- Closes a service opening in the chest of a show robot, through which a fitter reaches the shoulder and neck drives.
- Ten a year; one piece must fit the left and the right opening.
- Datum: the opening's centre, on the flat front sheet.
- Opening: 120 wide × 92 high, corners of 10 mm radius.
- The front sheet has four M4 threads, 69 mm to each side and 36 mm above and below the centre.
- Neighbours on the same face: a box 79 mm toward the robot's middle, another cover 76 mm below, and the torso's top edge 70 mm above.
- Indoors; touched by visitors, no load beyond a hand's push.

This is a lid and nothing more, so it stays flat: one laser-cut blank of 0.91 mm aluminium with no bends, brushed to match a metal-clad robot.

It lies on the front sheet and overlaps the opening by 18 mm all round, which makes it 156 × 128 mm. That covers the threads and leaves 9 mm from the screw centres to the side edges. It also keeps 1 mm from the box beside it, 12 mm from the cover below and 6 mm from the torso's top edge.

The four holes are 4.5 mm for M4, so small errors in the thread positions don't matter. The piece is symmetrical both ways and fits either opening, either way up. Corners have a 12 mm radius, and the outline is broken by 0.2 mm on both faces because hands pass over it.

The model, in CadQuery:

```python
"""Shoulder hatch."""

import cadquery as cq

SKIN = 0.91
EDGE_BREAK = 0.2  # brushed onto the cut edges of large sheets that a hand meets; small ones are tumbled
CLEAR = {2: 2.4, 3: 3.4, 4: 4.5, 5: 5.5, 6: 6.6}

HATCH_LAP = 18
SHOULDER_HATCH = (120, 92)
SHOULDER_HATCH_HOLES = [(s * (SHOULDER_HATCH[0] + HATCH_LAP) / 2, z) for s in (1, -1) for z in (-36, 36)]

hatch = (
    cq.Workplane("XZ")
    .rect(*[side + 2 * HATCH_LAP for side in SHOULDER_HATCH])
    .extrude(-SKIN)
    .edges("|Y")
    .fillet(12)
    .faces("|Y")
    .edges()
    .chamfer(EDGE_BREAK)
    .faces(">Y")
    .workplane()
    .pushPoints(SHOULDER_HATCH_HOLES)
    .hole(CLEAR[4])
)

result = hatch
```
